In a walking toy the last gear turns loosely on the crank shaft. This piece couples the two, and lets go when a child holds the legs.

Needed, with distances in mm along the shaft from the end face of the crank's hub (Ø5.4), against which the piece stops:

- Shaft: Ø3 with a flat 1.0 from its axis.
- Gear: plain face at 5.0. Six face teeth stand 0.7 high toward this piece, between radii 3.6 and 6, with flanks at 45°. Inside them a Ø5.4 hub ends at 4.4.
- A spring presses the gear this way with 8.2 N.
- Slip at about 70 mN m in greased running, again and again, without damage.
- A neighbouring pinion limits the radius to 7.9.
- 100,000 pieces a year.

Slipping means that teeth climb over teeth under load, so the material is acetal, which slides well when greased. It is injection moulded.

Six teeth match the gear's, 0.7 mm high with 45° flanks. At a mean radius of 4.8 mm the slope alone gives 8.2 × 4.8 = 39 mN m. Friction on the flanks must bring the rest, so the 70 mN m has to be tested.

The teeth stand on a disc of Ø13.2 × 1.3 mm, which clears the pinion by 1.3 mm. Behind it a hub of about Ø6 widens in a cone toward the disc and brings the length to 4.3 mm without the teeth. The bore has the shaft's flat, which carries the torque, and is 0.04 mm tight. The hub's end rests on the crank's hub, so the spring's thrust doesn't hang on the press fit.

The part in FreeCAD (millimetres):

```python
"""Clutch. Keyed by the shaft's flat, and pressed on up to the crank's hub, whose end face lies at z = -7.4. The gear lies toward +z."""

import math
import FreeCAD as App
import Part
from FreeCAD import Vector

WALL = 1.3
CORE = 0.6
TIGHT = 0.04


def slope(degrees):
    return math.tan(math.radians(degrees))


def turned(points):
    """A solid turned about the z axis from the points of its half section."""
    return Part.Face(Part.makePolygon(points + points[:1])).revolve(Vector(0, 0, 0), Vector(0, 0, 1), 360)


def along_x(outline, half):
    """An outline of (y, z) points, extruded along x to both sides."""
    points = [Vector(-half, y, z) for y, z in outline]
    return Part.Face(Part.makePolygon(points + points[:1])).extrude(Vector(2 * half, 0, 0))


WHEEL_Z = (3.9, 6.6, 0.6, -2.4)  # the last is the gear's plain face; the others aren't used here
DOGS, DOG_IN, DOG_OUT, DOG_HIGH, DOG_FLANK = 6, 3.6, 6, 0.7, 45  # the flanks' lean from the axis and the spring set the clutch's torque
CRANK_D = 3
CRANK_FLAT = 1
JOURNAL_D = 5.4
JOURNAL_END = 7.4


def press_bore(z0, z1, d):
    """A bore that grips over its last 3 mm, with a lead-in at z0."""
    seat = z1 - 2.9
    profile = [(0, z0), (d / 2 + 0.3, z0), (d / 2 + 0.001 + (seat - z0) * slope(CORE), z0 + 0.3), (d / 2, seat), (d / 2, z1), (0, z1)]
    return turned([Vector(0, r, z) for r, z in profile])


def keyed_bore(z0, z1, tight=TIGHT):
    """A bore that grips the crank shaft, with its flat toward +y and a lead-in at z0."""
    flat = CRANK_FLAT - tight / 2
    side = [(-3, z0), (flat + 0.3, z0), (flat + 0.02, z0 + 0.3), (flat, z1 - 2.9), (flat, z1), (-3, z1)]
    return press_bore(z0, z1, CRANK_D - tight).common(along_x(side, 3))


def dog_outline(grow, z):
    """The outline of a dog on the x axis, moved outward by grow on every side."""
    half = math.radians(90 / DOGS)
    x0, x1 = DOG_IN * math.cos(half) - grow, DOG_OUT * math.cos(half) + grow
    y0, y1 = [x * math.tan(half) + grow / math.cos(half) for x in (x0, x1)]
    points = [Vector(x0, -y0, z), Vector(x1, -y1, z), Vector(x1, y1, z), Vector(x0, y0, z)]
    return Part.makePolygon(points + points[:1])


def dogs(z0, z1, first):
    """Face teeth with sloping flanks, which ride over each other when the legs are held."""
    root = DOG_HIGH / 2 * slope(DOG_FLANK) - 0.04
    tip = root - (z1 - z0) * slope(DOG_FLANK)
    dog = Part.makeLoft([dog_outline(root, z0), dog_outline(tip, z1)], True, True)
    return [dog.rotated(Vector(0, 0, 0), Vector(0, 0, 1), first + k * 360 / DOGS) for k in range(DOGS)]


face, end, r = WHEEL_Z[3] - DOG_HIGH, -JOURNAL_END, JOURNAL_D / 2
clutch = turned([
    Vector(0, 0, end),
    Vector(r + 0.1, 0, end),
    Vector(r + 0.3, 0, face - 2),
    Vector(r + 0.8, 0, face - WALL),
    Vector(DOG_OUT + 0.6, 0, face - WALL),
    Vector(DOG_OUT + 0.6, 0, face),
    Vector(0, 0, face),
])
clutch = clutch.fuse(dogs(face, face + DOG_HIGH, 180 / DOGS)).removeSplitter()
clutch = clutch.cut(keyed_bore(end, face))

result = clutch
Part.show(result)
```
